Switchgear cells stand in a row at a 900 mm pitch, and this is the sheet that closes a cell's left side for good; it never has to come off. 300 a year.

Measure y from the frame's front face and z from the ground. The sheet covers y = 0 to 1,639 and z = 0 to 1,700. The frame's outer faces lie 447.5 from the cell's centre line, and nothing may stand out beyond 450. Posts back the sheet at y = 0 to 60, 900 to 960 and 1,560 to 1,620. Stiffeners touch it at y = 380 and 440, and at 1,160 and 1,360.

Bolts to the next cell need 13 mm holes at y = 30, z = 150 and 1,620. An earth link, 30 wide and 6 thick, passes through at y = 1,590, lying at z = 60 to 66. An arc inside may press on the sheet with 8 kPa, as on the doors of the same bay, before the relief flaps have emptied it.

With 2.5 mm between the frame and the limit, and no need to open this side, a plain welded sheet is the answer. It is 2 mm S235, laser-cut and powder coated with the frame. Its outer face comes to 449.5, so 0.5 is left for tolerance. Because it is welded, there are no screw heads to sink, which would ask for thicker sheet. It also braces the posts against leaning.

The widest free span is between the stiffener at y = 440 and the post at 900: 460. At 8 kPa a strip held at both ends sees 0.008 x 460² / 12 = 141 N mm per mm of width. On 2² / 6 = 0.67 mm² that is 212 MPa. S235 yields at 235, so it springs back, but with only a tenth to spare.

The earth link gets a slot of 34 x 12, which leaves 2 at each end and 3 above and below. The two 13 mm holes take the row's bolts.

CAD program (build123d, mm):

```python
"""Left side sheet, laid flat: x runs back from the frame's front face, y up from the ground, and z = 0 is the outer face."""

from build123d import *

DEPTH = 1639
BODY_H = 1700
CLEAR = {3: 3.4, 4: 4.5, 5: 5.5, 6: 6.6, 8: 9, 10: 11, 12: 13.5, 16: 17.5}
COUNTERSINK = 13.44
SHEET_T = 2
PLATE_T = 4
FLOOR = PLATE_T
POST_W = 60
REAR_Y = 1620
ROW_HOLE, ROW_HOLE_Z = 13, (150, 1620)  # bolts to the next cell
CROSS_H = 50
SIDE_SCREW_HOLE = 5.8
SIDE_SCREW_HEAD = 9.2
EARTH_BAR = (30, 6)
EARTH_BAR_Y = REAR_Y - POST_W / 2
EARTH_BAR_Z = FLOOR + CROSS_H
EARTH_SLOT = (34, 12)
EARTH_SLOT_Z = EARTH_BAR_Z + 1.5 * EARTH_BAR[1]
X, Y, Z = Vector(1, 0, 0), Vector(0, 1, 0), Vector(0, 0, 1)
WAYS = {"X": X, "Y": Y, "Z": Z}
CUT = Mode.SUBTRACT
MIDDLE = [(0, 0)]


def across(axis, at):
    return {"X": Plane.YZ.offset(at), "Y": Plane.XZ.offset(-at), "Z": Plane.XY.offset(at)}[axis]


def mid(pair):
    return (pair[0] + pair[1]) / 2


def span(pair):
    return pair[1] - pair[0]


def block(x, y, z, mode=Mode.ADD):
    with Locations((mid(x), mid(y), mid(z))):
        Box(abs(span(x)), abs(span(y)), abs(span(z)), mode=mode)


def pad(axis, reach, wide, high, radius, centres=MIDDLE, mode=Mode.ADD):
    with BuildSketch(across(axis, reach[0])) as outline:
        with Locations(*centres):
            RectangleRounded(wide, high, radius)
    extrude(outline.sketch, amount=span(reach), dir=WAYS[axis], mode=mode)


def boss(axis, reach, d, centres=MIDDLE, mode=Mode.ADD):
    with BuildSketch(across(axis, reach[0])) as circles:
        with Locations(*centres):
            Circle(d / 2)
    extrude(circles.sketch, amount=span(reach), dir=WAYS[axis], mode=mode)


def drill(axis, reach, d, centres=MIDDLE):
    boss(axis, reach, d, centres, CUT)


def countersunk(face, centres, hole=CLEAR[6], head=COUNTERSINK):  # for ISO 10642 M6, unless other sizes are given
    with Locations(*[(u, v, face) for u, v in centres]):
        CounterSinkHole(hole / 2, head / 2, counter_sink_angle=90)


thick = SHEET_T
screws = []

with BuildPart() as part:
    block((0, DEPTH), (0, BODY_H), (0, thick))
    drill("Z", (0, thick), ROW_HOLE, [(POST_W / 2, z) for z in ROW_HOLE_Z])
    pad("Z", (0, thick), *EARTH_SLOT, 2, [(EARTH_BAR_Y, EARTH_SLOT_Z)], CUT)
    if screws:
        countersunk(thick, screws, SIDE_SCREW_HOLE, SIDE_SCREW_HEAD)

result = part.part
```
